Under a machine table a block at 220 °C moves up and down on a lift beam. Fingers must be kept off it all round. Two half covers meet on the centre line; this one is the rear half, 20 a year.

Origin: the middle of the shelf's top face. The shelf is 144 mm long, 80 deep and 12 thick. Each end face has M4 threads 6.5 and 17 mm behind the centre line, 6 mm below the top. The table's underside is 125 mm above the shelf.

The lift beam reaches ±68 mm lengthwise, and a terminal box on it reaches 27 mm to the rear. Neither may touch the cover. Cables leave downward through the shelf, so the cover needs no opening for them. It has to come off with a hand tool for work on the heater.

A U of 2 mm DC01, cut by laser and bent twice, closes three sides with no weld.

The rear wall's inner face is 28 mm back, 1 mm behind the terminal box. The ends lie against the shelf's end faces at ±72 mm, which leaves the beam 4 mm. The wall stands on the shelf and rises 120 mm, so only 5 mm is open under the table. The ends stop 0.5 mm short of the centre line; the joint with the other half is then a 1 mm slit.

Below the shelf's top only the ends carry on, 12 mm down, as ears over the end faces. Each ear has two 4.5 mm holes for M4 screws. All four are reached from outside, and the half comes off to the rear with the heater left in place.

The model, in build123d:

```python
"""Rear guard. Here z = 0 is the table's top face, 140 mm above the shelf's top face; the rear is +y."""

from typing import NamedTuple
from build123d import *

LEFT = (-1, 0, 0)
SIDES = (-1, 1)
CUT = Mode.SUBTRACT
Metric = NamedTuple("Metric", [(n, float) for n in "pitch clear bore head high key".split()])
M = {3: Metric(0.5, 3.4, 6.5, 5.5, 3, 2.5), 4: Metric(0.7, 4.5, 8, 7, 4, 3), 5: Metric(0.8, 5.5, 9.5, 8.5, 5, 4),
     6: Metric(1, 6.6, 11, 10, 6, 5), 8: Metric(1.25, 9, 14, 13, 8, 6), 10: Metric(1.5, 11, 18, 16, 10, 8),
     12: Metric(1.75, 13.5, 20, 18, 12, 10), 16: Metric(2, 17.5, 26, 24, 16, 14)}
CAP = "ISO4762"
FLAT = "ISO10642"
BUTTON = "ISO7380"
FLAT_HEAD = 2.24  # head diameter of a countersunk screw, in thread diameters


class Screws(NamedTuple):
    """Like screws: the way their heads face, and the points that the heads bear on."""
    d: int
    length: float
    way: tuple
    points: list
    kind: str = CAP
    name: str = ""

    def at(self, *places):
        """The same screws in each of these places, which all turn them the same way."""
        way = (Location((0, 0, 0), places[0].orientation) * Pos(self.way)).position
        return self._replace(way=tuple(way), points=[tuple((place * Pos(p)).position) for place in places for p in self.points])


def grid(xs, ys, zs):
    return [(x, y, z) for x in xs for y in ys for z in zs]


def both(size):
    return (-size, size)


def axis_at(point, way):
    return Plane(origin=point, z_dir=way).location


TABLE_T = 15
ACROSS = Rot(0, 0, 180)
HANGER_L = 125
SHELF = (144, 80, 12)
SHELF_TOP = -TABLE_T - HANGER_L
GUARD_Y, GUARD_T, GUARD_TOP = 30, 2, -TABLE_T - 5
GUARD_SCREWS = Screws(4, 8, LEFT, grid([-SHELF[0] / 2 - GUARD_T], (*both(6.5), *both(17)), [SHELF_TOP - SHELF[2] / 2]), BUTTON)


def block(x, y, z, mode=Mode.ADD):
    """A box between these limits."""
    with Locations((min(x), min(y), min(z))):
        Box(abs(x[1] - x[0]), abs(y[1] - y[0]), abs(z[1] - z[0]), align=Align.MIN, mode=mode)


def rounds(d, points, way, length, mode=Mode.ADD):
    """Cylinders from these points along a way."""
    with Locations(*[axis_at(point, way) for point in points]):
        Cylinder(d / 2, length, align=(Align.CENTER, Align.CENTER, Align.MIN), mode=mode)


def holes(d, points, way, depth, lead_in=0):
    rounds(d, points, way, depth, CUT)
    if lead_in:
        with Locations(*[axis_at(point, way) for point in points]):
            Cone(d / 2 + lead_in, d / 2, lead_in, align=(Align.CENTER, Align.CENTER, Align.MIN), mode=CUT)


def prism(axis, outline, ends, mode=Mode.ADD):
    """An outline drawn across an axis (as y z, x z or x y), extruded between two ends."""
    low, high = sorted(ends)
    plane = {"x": Plane.YZ.offset(low), "y": Plane.XZ.offset(-high), "z": Plane.XY.offset(low)}[axis]
    with BuildSketch(plane) as sketch:
        Polygon(*outline, align=None)
    extrude(sketch.sketch, amount=high - low, dir=plane.z_dir, mode=mode)


def inward(way):
    return tuple(-Vector(way))


def clear(screws):
    """Clearance holes, with a countersink where the screws have flat heads."""
    size = M[screws.d]
    holes(size.clear, screws.points, inward(screws.way), screws.length + 1, (FLAT_HEAD * screws.d - size.clear) / 2 if screws.kind == FLAT else 0)


def bend(start, end, inside, turn, t):
    """A quarter bend of inner radius t round the line from start to end; it runs from the way inside to the way turn."""
    along = Vector(end) - Vector(start)
    plane = Plane(origin=start, x_dir=inside, z_dir=Vector(inside).cross(Vector(turn)))
    with BuildSketch(plane) as section:
        Circle(2 * t)
        Circle(t, mode=CUT)
        Rectangle(2 * t, 2 * t, align=Align.MIN, mode=Mode.INTERSECT)
    extrude(section.sketch, amount=along.length, dir=along.normalized())


side = 1

t, x, y = GUARD_T, SHELF[0] / 2, side * (GUARD_Y - 2 * GUARD_T)
with BuildPart() as guard:
    block(both(x - t), (side * (GUARD_Y - t), side * GUARD_Y), (SHELF_TOP, GUARD_TOP))
    for s, end in zip(SIDES, (Pos(), ACROSS)):
        bend((s * (x - t), y, SHELF_TOP), (s * (x - t), y, GUARD_TOP), (s, 0, 0), (0, side, 0), t)
        prism("x", [(side * 0.5, SHELF_TOP - SHELF[2]), (y - side * t, SHELF_TOP - SHELF[2]), (y - side * t, SHELF_TOP), (y, SHELF_TOP),
                    (y, GUARD_TOP), (side * 0.5, GUARD_TOP)], (s * x, s * (x + t)))
        clear(GUARD_SCREWS.at(end))

result = guard.part
```
